An air actuator's closing springs sit in its end caps; this is the left one. The datum is the joint face on the cylinder's axis, seen from outside: x right, y up, depth outward.

- Housing: bore 83 mm, end face from x -47 to 59 and y -55 to 53. Four M6 x 40 screws at (±36, ±36) need 30 mm in the housing.
- A 4 mm air passage at (40, -25.5) must open into the cap. One 2 mm cord seals passage and bore.
- Three nested springs, outside/inside 70/58.4, 53.5/44.1 and 38.5/31.3 mm, end at depth 27 and push with 2,330 N.
- The piston's 78 mm skirt enters 5 mm.
- An M6 tie bolt on the axis, with a spacer seated at depth 9, reaches depth 22.4. It holds 1,440 N when the cap is off.
- A moving plate with a 14 mm hole, chamfered 2 mm, passes over the tie's support to depth 26.4.
- 3,000 a year.

Seats, ribs, post and seal groove in one shell call for die casting, in A380.

A hollow cone 30 mm deep, with a 3 mm end wall, puts the spring seat at depth 27. Its mouth is 82 mm across, clear of the piston's skirt. Two ring ribs, 2.5 mm high, fit between the springs and keep them from rubbing.

The tie screws into a central post, 11 mm at its tip and 18 mm long, with M6 thread for 15 mm. The post pulls on a thin wall, so its root has R4; the moving plate's chamfer leaves room for that.

The screw heads sit at depth 10, which leaves 30 mm of each screw in the housing. Pockets from the joint side core out the heavy places of the flange.

The seal groove is 1.5 mm deep, squeezing the cord by 25 %, and loops round the air passage. A slot 3.8 mm wide and 4 mm deep leads from there to the spring room. Parallel sides would drag in the die, so the groove's sides have 5° of draft each, which makes it 2.7 mm wide at the mouth and 2.4 mm at the floor. The cord's 3.14 mm² then fill 82 % of the groove's 3.85 mm², so it still has room to spread.

The part in FreeCAD (millimetres):

```python
"""Left cap."""

import math
import FreeCAD as App
import Part
from FreeCAD import Vector

G14, G18 = 13.16, 9.73  # pipe threads G1/4 and G1/8
PITCH = {3: 0.5, 4: 0.7, 5: 0.8, 6: 1, 8: 1.25, 12: 0.75, 20: 1.5, G14: 1.337, G18: 0.907}
CORE = {d: round((d - p) * 20) / 20 for d, p in PITCH.items()}  # tap drills
DRAFT = 1.5


def corners(x, y):
    return [(x, y), (-x, y), (-x, -y), (x, -y)]


HOUSING_L, HOUSING_TOP, HOUSING_BOTTOM, BACK_R = 144, 53, 55, 47
SIDE_Y = 48
PAD_Y = 59
SECTION = [(27, HOUSING_TOP, 1), (-27, HOUSING_TOP, 1), (-27, 46, 1), (-SIDE_Y, 43, 1.5), (-SIDE_Y, 4, 1), (-PAD_Y, 1, 1.5), (-PAD_Y, -44, 1.5), (-35, -46, 1),
           (-35, -HOUSING_BOTTOM, 1), (35, -HOUSING_BOTTOM, 1), (35, -46, 1), (44, -44, 6), (44, 44, 7), (27, 46, 1)]  # x, y, radius, as on the right cap; the last step mirrors it
CAP_SCREWS = corners(36, 36)
GALLERY = (-40, -25.5)
VENT = (3.8, 4)
CAP_PLATE, CAP_FLANGE, CAP_SQUARE, CAP_SEAT = 8.5, 12, (87, 87, 7.5), 10
CAP_H, CAP_WALL, CAP_R, CAP_ROOM_R = 30, 3, (42.5, 38.5), (41, 39, 36.2)
CAP_POCKETS = [[(25, 50.5), (-25, 50.5), (-25, 44), (-30, 42.5), (-30, 35.5), (-22, 41.5), (-10, 46), (10, 46), (22, 41.5), (30, 35.5), (30, 42.5), (25, 44)], [(-29, -52.5), (29, -52.5), (29, -37.5), (13, -46.5), (-13, -46.5), (-29, -37.5)],
               [(-56.5, -1), (-56.5, -41.5), (-47.5, -42.5), (-47.5, 1)], [(-46, 11), (-42, 20.5), (-35.5, 30), (-46, 30)]]  # core out the flange
CAP_PINS = [(40.3, 26.5), (40.3, -26.5)]  # likewise
CAP_GROOVE, GALLERY_LOOP = (87.5, 2.7, 1.5), 4.5  # mean diameter, width at the mouth, depth; it loops round the gallery
PISTON_X = 31.5
PISTON_FLOOR = 3
SPRING_RIBS, RIB = (20.6, 28), (1.8, 2.5)  # rings that keep the springs apart: radii; width, height
RETAINER_T = 3
CUP_L = 36.5
SPRING_FROM = PISTON_X + PISTON_FLOOR + RETAINER_T
TIE_D, TIE_THREAD, TIE_SPACER = 11, 15, (6.4, 10, 15)  # a post in the cap, lengthened by a spacer
TIE_ROOT = 4
TIE_SLACK = 2
TIE_X = SPRING_FROM + CUP_L - 2 * RETAINER_T - TIE_SLACK
TIE_POST = TIE_X + TIE_SPACER[2] - HOUSING_L / 2


def drill_depth(d, thread):
    return round(thread + 1.5 * PITCH[d] + 0.05, 1)


def tapped(place, way, d, thread):
    hole = Part.makeCylinder(d / 2, thread, place, way)
    return hole.fuse(Part.makeCylinder(CORE[d] / 2, drill_depth(d, thread), place, way))


def bosses(places, d, root, tip, draft=DRAFT):
    """Drafted round bosses along z, d across at the tip."""
    height = abs(tip - root)
    root_r = d / 2 + height * math.tan(math.radians(draft))
    return [Part.makeCone(root_r, d / 2, height, Vector(x, y, root), Vector(0, 0, tip - root)) for x, y in places]


def revolved(points):
    """Revolves (radius, height) points; a third number rounds that corner."""
    half = Part.Face(outline(points)).rotated(Vector(0, 0, 0), Vector(1, 0, 0), 90)
    return half.revolve(Vector(0, 0, 0), Vector(0, 0, 1), 360)


def outline(points, inset=0, z=0):
    """Closed wire at height z; the inset is for points that run anticlockwise."""
    path = []
    for i, p in enumerate(points):
        corner = Vector(p[0], p[1], z)
        before, after = points[i - 1], points[(i + 1) % len(points)]
        back = (Vector(before[0], before[1], z) - corner).normalize()
        ahead = (Vector(after[0], after[1], z) - corner).normalize()
        side = ahead.cross(back).z  # positive at an outer corner
        corner = corner + (back + ahead) * (inset / side)
        if len(p) == 3:
            r = p[2] - inset if side > 0 else p[2] + inset
            half = back.getAngle(ahead) / 2
            reach = r / math.tan(half)
            middle = corner + (back + ahead).normalize() * (r / math.sin(half) - r)
            path.append((corner + back * reach, middle, corner + ahead * reach))
        else:
            path.append((corner, None, corner))
    edges = []
    for i, (start, middle, end) in enumerate(path):
        last = path[i - 1][2]
        if (start - last).Length > 1e-6:
            edges.append(Part.LineSegment(last, start).toShape())
        if middle is not None:
            edges.append(Part.Arc(start, middle, end).toShape())
    return Part.Wire(edges)


def tapered(points, z, height, taper):
    inset = height * math.tan(math.radians(taper))
    return Part.makeLoft([outline(points, 0, z), outline(points, inset, z + height)], True, True)


def housing_section():
    """SECTION with the round back bulging out of its flat side, blended by 8 mm radii."""
    flat, blend = 44, 8
    a = math.acos((flat + blend) / (BACK_R + blend))
    y = (BACK_R - flat * math.cos(a)) / math.sin(a)
    bulge = [(flat, -y, blend), (BACK_R / math.cos(a), 0, BACK_R), (flat, y, blend)]
    return SECTION[:12] + bulge + SECTION[12:]


def spring_ribs(root, way):
    width, height = RIB
    return [revolved([(r - width / 2, root), (r + width / 2, root), (r + width / 3, root + way * height), (r - width / 3, root + way * height)])
            for r in SPRING_RIBS]


def slot(a, b, r, z):
    """Slot of radius r round the centres a and b."""
    up = Vector(0, 0, z)
    a, b = a + up, b + up
    along = (b - a).normalize() * r
    side = Vector(-along.y, along.x, 0)
    return Part.Wire([
        Part.LineSegment(a - side, b - side).toShape(),
        Part.Arc(b - side, b + along, b + side).toShape(),
        Part.LineSegment(b + side, a + side).toShape(),
        Part.Arc(a + side, a - along, a - side).toShape(),
    ])


def cap_seal_plan(grow=0):
    r, w, blend = CAP_GROOVE[0] / 2 + grow, GALLERY_LOOP + grow, 3.5 - grow
    length = math.hypot(*GALLERY)
    # drawn with the gallery on +x, then turned to its place
    centre = Vector(math.sqrt((r + blend) ** 2 - (w + blend) ** 2), w + blend, 0)
    on_ring = centre * (r / (r + blend))
    on_loop = Vector(centre.x, w, 0)
    middle = centre + (on_ring + on_loop - centre * 2).normalize() * blend

    def low(p):
        return Vector(p.x, -p.y, 0)

    wire = Part.Wire([
        Part.Arc(on_ring, Vector(-r, 0, 0), low(on_ring)).toShape(),
        Part.Arc(low(on_ring), low(middle), low(on_loop)).toShape(),
        Part.LineSegment(low(on_loop), Vector(length, -w, 0)).toShape(),
        Part.Arc(Vector(length, -w, 0), Vector(length + w, 0, 0), Vector(length, w, 0)).toShape(),
        Part.LineSegment(Vector(length, w, 0), on_loop).toShape(),
        Part.Arc(on_loop, middle, on_ring).toShape(),
    ])
    angle = math.degrees(math.atan2(GALLERY[1], GALLERY[0]))
    return Part.Face(wire.rotated(Vector(0, 0, 0), Vector(0, 0, 1), angle))


def make_right_cap():
    floor = CAP_H - CAP_WALL
    part = tapered(housing_section(), 0, CAP_PLATE, DRAFT)
    length, width, r = CAP_SQUARE
    square = [(x, y, r) for x, y in corners(length / 2, width / 2)]
    part = part.fuse(tapered(square, CAP_PLATE, CAP_FLANGE - CAP_PLATE, 3))
    part = part.fuse(revolved([(0, CAP_FLANGE), (CAP_R[0], CAP_FLANGE), (CAP_R[1], CAP_H, 3), (0, CAP_H)]))
    part = part.cut(revolved([(0, 0), (CAP_ROOM_R[0], 0), (CAP_ROOM_R[0] - 0.4, CAP_SEAT - 1), (CAP_ROOM_R[1], CAP_FLANGE - 1), (CAP_ROOM_R[2], floor, 1.2), (0, floor)]))
    part = part.multiFuse(spring_ribs(floor, -1) + bosses([(0, 0)], TIE_D, floor, TIE_POST)).removeSplitter()
    root = [e for e in part.Edges
            if abs(e.CenterOfMass.z - floor) < 0.01 and isinstance(e.Curve, Part.Circle) and e.Curve.Radius < TIE_D]
    part = part.makeFillet(TIE_ROOT, root)
    part = part.cut(tapped(Vector(0, 0, TIE_POST), Vector(0, 0, 1), 6, TIE_THREAD))
    for hole in bosses(CAP_SCREWS, 6.6, 0, CAP_SEAT, 3) + bosses(CAP_SCREWS, 11, CAP_FLANGE, CAP_SEAT, 6):
        part = part.cut(hole)
    for pocket in CAP_POCKETS:
        part = part.cut(tapered([(x, y, 1.5) for x, y in pocket], 0, CAP_PLATE - CAP_WALL, 4))
    for hole in bosses(CAP_PINS, 2.7, 0, CAP_FLANGE - CAP_WALL, 3):
        part = part.cut(hole)
    _, width, depth = CAP_GROOVE
    lean = depth * math.tan(math.radians(5))  # draft, so that the groove's sides leave the die
    groove, island = [Part.makeLoft([cap_seal_plan(s * width / 2).OuterWire, cap_seal_plan(s * (width / 2 - lean)).OuterWire.translated(Vector(0, 0, depth))], True, True)
                      for s in (1, -1)]
    part = part.cut(groove.cut(island))
    width, depth = VENT
    gallery = Vector(GALLERY[0], GALLERY[1], 0)
    top_r = width / 2 - depth * math.tan(math.radians(5))
    vent = Part.makeLoft([slot(gallery * 0.8, gallery, width / 2, 0), slot(gallery * 0.8, gallery, top_r, depth)], True, True)
    return part.cut(vent).removeSplitter()


result = make_right_cap().mirror(Vector(0, 0, 0), Vector(1, 0, 0))
Part.show(result)
```
